Needed: a fixing for the video board in a quadcopter's camera pod. There is no room for screws. Datum: pod centre, y rearward.

- Board: 19 x 19.6 mm, under 1.5 g, centred at y = 0.4. Its underside must sit 1.0 mm above the pod's floor, because ribs in the lid press its leads down from above.
- The floor is free between a kerb at y = -10 and an opening that starts at y = 3.4.
- Load: 55 times the board's weight in a hard landing, 0.8 N.
- Fitted by hand in seconds, one for each pod.

Double-sided foam tape fixes the board and sets its height in one move, so the thickness is the 1.0 mm that the lid's ribs ask for. The foam also takes up unevenness under the board.

Between the board's front edge at y = -9.4 and the opening at 3.4 there are 12.8 mm. A piece 10 mm long, centred at y = -3, leaves 1.4 mm at each end for careless placing. At 14 mm wide it stays inside the board's edges.

The area is about 140 mm², so 0.8 N means 0.006 MPa, little for a foam adhesive. It is die-cut with 0.5 mm corners.

The model, in CadQuery:

```python
"""Foam tape. The origin is the centre of its underside, which lies on the pod's floor at y = -3 from the pod's centre."""

import cadquery as cq

TAPE_W = 14.0
TAPE_L = 10.0
TAPE_T = 1.0
PAD_R = 0.5

result = (
    cq.Workplane("XY")
    .rect(TAPE_W, TAPE_L)
    .extrude(TAPE_T)
    .edges("|Z")
    .fillet(PAD_R)
)
```
